A feed wagon hangs from trolleys that run on an overhead beam. Each trolley's wheel axle turns in two bearings; this part holds the one away from the motor. 120 a year.

Datum: the axle's centre, on the face towards the wheel.

- Hold a 62 × 16 mm ball bearing, entered from the wheel side, without clamping it endways. Worst load: 7.8 kN radial, with 3.3 kN outward.
- Fit between two upright plates 200 mm apart. Each has 13.5 mm holes 60 below and 26 above the axle, and 8 mm holes 38 below and 4 above, all 15 mm outward of the datum face. Spring pins reach 12 mm past the plates.
- Carry two guide rollers from below, on M12 bolts 45 mm either side of the axle and 12.5 mm outward. Their seats lie 82 mm below the axle; the beam's top lies at 90.
- Stay within 60 mm outward: the beam's brackets pass there.
- Dusty, damp barn.

The bearing, the plates and the rollers all locate from one block, so I mill it from S355, 200 × 130 × 30 mm, and bore the seat in the same clamping as the underside if possible.

The seat is 62.02 mm across and 16.3 mm deep. The extra 0.3 mm lets the outer ring float, so the two bearings cannot be squeezed against each other. Behind it a 52 mm hole leaves a 5 mm shoulder, which takes the outward force.

Thirty millimetres holds seat and shoulder, and puts the M12 end threads in mid-thickness with 9 mm of steel each side. They are 24 mm deep, two diameters. Pin holes 14 mm deep clear the pins and keep the bearing in line when the bolts are loosened.

The underside, 82 mm below the axle, is the rollers' seat and lies 8 mm above the level of the beam's top. As a beam between the plates, the 51 mm of steel under the seat alone would see about 30 MPa.

Against the damp, the block is zinc-plated after machining, about 8 µm thick, with the seat masked and greased so that it keeps its size. The 52 mm hole stays open to the dust, so the bearing must be the type with a rubber seal on both sides (2RS).

The part in FreeCAD (millimetres):

```python
"""Idle cheek."""

import FreeCAD as App
import Part
from FreeCAD import Vector

RAIL_W = 91
WHEEL_D = 180
BEARING_D = 62
BEARING_W = 16
BEARING_SEAT, BEARING_FLOAT = BEARING_D + 0.02, 0.3  # H7: only the inner rings are pressed
CHEEK_IN, CHEEK_T, CHEEK_L, CHEEK_H = 56, 30, 200, 130
CHEEK_HOLE = 52
YOKE_TOP = -8
THREAD_DEPTH = 24
CHEEK_DROP = WHEEL_D / 2 + YOKE_TOP
CHEEK_BOLTS = (-60, 26)
CHEEK_PINS = (-38, 4)
SPRING_PIN_D = 8
SPRING_PIN_IN = 14
ROLLER_D = 42
ROLLER_Y = 45
ROLLER_GAP = 2  # a side: the rail's flange may be 4 over its width
ROLLER_X = (RAIL_W + ROLLER_D) / 2 + ROLLER_GAP
PITCH = {3: 0.5, 4: 0.7, 5: 0.8, 6: 1, 8: 1.25, 10: 1.5, 12: 1.75, 16: 2, 20: 2.5}
TAP_DRILL = {4: 3.3, 5: 4.2, 6: 5, 8: 6.8, 10: 8.5, 12: 10.2, 16: 14}
BOTH = (-1, 1)


def blind_thread(size, at, direction, depth):
    """A tapped hole from a point on a face, drilled three pitches deeper."""
    return [
        Part.makeCylinder(size / 2, depth, at, direction),
        Part.makeCylinder(TAP_DRILL[size] / 2, depth + 3 * PITCH[size], at, direction),
    ]


def turned(*profile):
    """Revolves a closed outline of (diameter, z) about z."""
    points = [Vector(d / 2, 0, z) for d, z in profile]
    face = Part.Face(Part.makePolygon(points + points[:1]))
    return face.revolve(Vector(0, 0, 0), Vector(0, 0, 1), 360)


def cheek(seat_depth):
    body = Part.makeBox(CHEEK_L, CHEEK_H, CHEEK_T, Vector(-CHEEK_L / 2, -CHEEK_DROP, -CHEEK_T))
    tools = [turned((0, 0), (BEARING_SEAT + 1, 0), (BEARING_SEAT, -0.5), (BEARING_SEAT, -seat_depth), (CHEEK_HOLE, -seat_depth), (CHEEK_HOLE, -CHEEK_T), (0, -CHEEK_T))]
    for s in BOTH:
        tools += blind_thread(12, Vector(s * ROLLER_Y, -CHEEK_DROP, CHEEK_IN - ROLLER_X), Vector(0, 1, 0), THREAD_DEPTH)
    for s in BOTH:
        inward = Vector(-s, 0, 0)
        for y in CHEEK_BOLTS:
            tools += blind_thread(12, Vector(s * CHEEK_L / 2, y, -CHEEK_T / 2), inward, THREAD_DEPTH)
        for y in CHEEK_PINS:
            tools.append(Part.makeCylinder(SPRING_PIN_D / 2, SPRING_PIN_IN, Vector(s * CHEEK_L / 2, y, -CHEEK_T / 2), inward))
            tools.append(Part.makeCone(SPRING_PIN_D / 2, 0, 0.3 * SPRING_PIN_D, Vector(s * (CHEEK_L / 2 - SPRING_PIN_IN), y, -CHEEK_T / 2), inward))
    for tool in tools:
        body = body.cut(tool)
    return body


result = cheek(BEARING_W + BEARING_FLOAT)
Part.show(result)
```
